At the wet end of a bait boat's stern tube, a bearing must carry the propeller shaft in lake water, with no other lubricant to rely on. The shaft is ground to 3.98 mm and turns at 2,650 rpm. The tube has an 8.0 mm bore, 12.5 deep from its end face, and is 12 mm outside. When the boat drives ahead, a brass ring 5.8 mm across on the shaft pushes forward against the bearing with up to 14 N. Thirty are wanted each year.

Acetal runs on stainless steel with water alone, does not rust and swells little, so it suits this end. The bush is turned, reamed and parted in one chucking, which keeps bore and outside true to each other.

The outside is 8.06 mm, a 0.06 press in the tube. That closes the bore by about as much, so it is made 4.1: of the 0.12 mm clearance, about 0.06 remains on the shaft. The body is 12 long, three shaft diameters, and stops short of the bottom of its seat.

A flange 10 across and 2 thick sets the depth and takes the thrust. 14 N on the ring's 13 mm² is about 1 MPa. At this speed that is a lot for acetal, so the flange depends on the water to cool it, and its wear is to be tested.

The model, in CadQuery:

```python
"""Stern bush."""

import cadquery as cq

end_chamfer = 0.5
stern_bush_d, stern_bush_l, stern_bush_bore, stern_bush_press, stern_flange_d, stern_flange_t = 8, 12, 4.1, 0.06, 10, 2  # runs in the lake's water


def turned(*outline):
    """A round piece from its half section: (diameter, z) points."""
    return (
        cq.Workplane("XZ")
        .polyline([(d / 2, z) for d, z in outline])
        .close()
        .revolve(360, (0, 0, 0), (0, 1, 0))
    )


def stern_bush_outline():
    d, c = stern_bush_d + stern_bush_press, end_chamfer
    return [
        (stern_bush_bore, stern_bush_l),
        (d - 2 * c, stern_bush_l),
        (d, stern_bush_l - c),
        (d, 0),
        (stern_flange_d, 0),
        (stern_flange_d, -stern_flange_t),
        (stern_bush_bore, -stern_flange_t),
    ]


result = turned(*stern_bush_outline())
```
